Each 400 V terminal of an outdoor transformer needs an insulator that carries its Ø12 brass stem up through the steel cover and stands rain, sun and -40 to +40 °C. With the cover's top face as zero, the cover is 5 mm thick with a Ø28 hole; the insulator stands at +3 on a rubber gasket (Ø28 to 38) and a hard stop ring (Ø42 to 48), and below the cover it must enter the Ø28 socket of an inner insulator, whose mouth is at -7 and floor at -19. A brass cap presses on its top at +55 through a washer of Ø26 bore and, inside that, a Ø21 rubber seal that keeps the tank's oil from leaking out round the stem; the cap has a skirt of Ø37 bore hanging 3 mm lower, and an M12 nut tightened to 15 Nm can pull the stack together with about 6.3 kN; 2,000 are needed a year.

The part must insulate in the wet and carry a clamping force, so it is glazed porcelain, shaped and fired, which is strong in compression. Fired sizes scatter by about 3 %, and the fits allow for that.

- **Spigot:** Ø26 and 20 long. Fired 3 % large it is 26.8 and still passes the 28 hole. It reaches 10 mm into the socket and stays 2 mm off its floor.
- **Bore:** 14. Fired small it is 13.6, which still clears the stem.
- **Head:** Ø35, or 36 at worst, inside the cap's 37 skirt.
- **Seat and head faces:** ground after firing, because gasket, seal and washer need flat faces at a set distance of 52.
- **Base:** Ø48, to stand on the stop ring.
- **Shed:** Ø48 over a waist of 33. It keeps a dry band beneath it and brings the surface path to about 58 mm.

The waist has π/4 × (33² - 14²) = 700 mm², so 6,300 N gives 9 MPa, which is low for porcelain in compression.

CAD program (CadQuery, mm):

```python
"""LV porcelain. Outer insulator with its spigot through the cover. Its seat is z = 0; seat and head are fired with stock, and ground."""

import cadquery as cq

LV_H, LV_D, LV_WAIST_D, LV_HEAD_D, LV_BASE_H, LV_SHED_Z, LV_SHED_T = 52, 48, 33, 35, 14, 36, 6
LV_SPIGOT_D = 26
LV_SPIGOT_L = 20
PORCELAIN_BORE = 14
LV_ROOT_R = 0.5


def outline(corners):
    """A closed outline through corners (u, v), or (u, v, radius) where a corner is rounded."""
    points = [c[:2] for c in corners]
    sketch = cq.Sketch().polygon(points + points[:1])
    for corner in corners:
        if len(corner) == 3:
            nearest = cq.selectors.NearestToPointSelector((*corner[:2], 0))
            sketch = sketch.reset().vertices(nearest).fillet(corner[2])
    return sketch.reset()


def half_section(*corners):
    """The section (radius, z) of a round piece."""
    return cq.Workplane("XZ").placeSketch(outline(corners))


stock = 0

r, spigot, head, top = LV_D / 2, LV_SPIGOT_D / 2, LV_HEAD_D / 2, LV_H + stock
porcelain = half_section(
    (PORCELAIN_BORE / 2, -LV_SPIGOT_L),
    (spigot, -LV_SPIGOT_L, 1),
    (spigot, -stock, LV_ROOT_R),
    (r - 1 - stock, -stock),
    (r, 1),
    (r, LV_BASE_H, 3),
    (r - 2.5, LV_BASE_H + 2, 2),
    (LV_WAIST_D / 2, LV_SHED_Z, 2),
    (r, LV_SHED_Z, 2.5),
    (r, LV_SHED_Z + LV_SHED_T, 4),
    (head, LV_SHED_Z + LV_SHED_T + 4, 3),
    (head, LV_H - 1),
    (head - 1 - stock, top),
    (PORCELAIN_BORE / 2, top),
).revolve(360, (0, 0, 0), (0, 1, 0))

result = porcelain
```
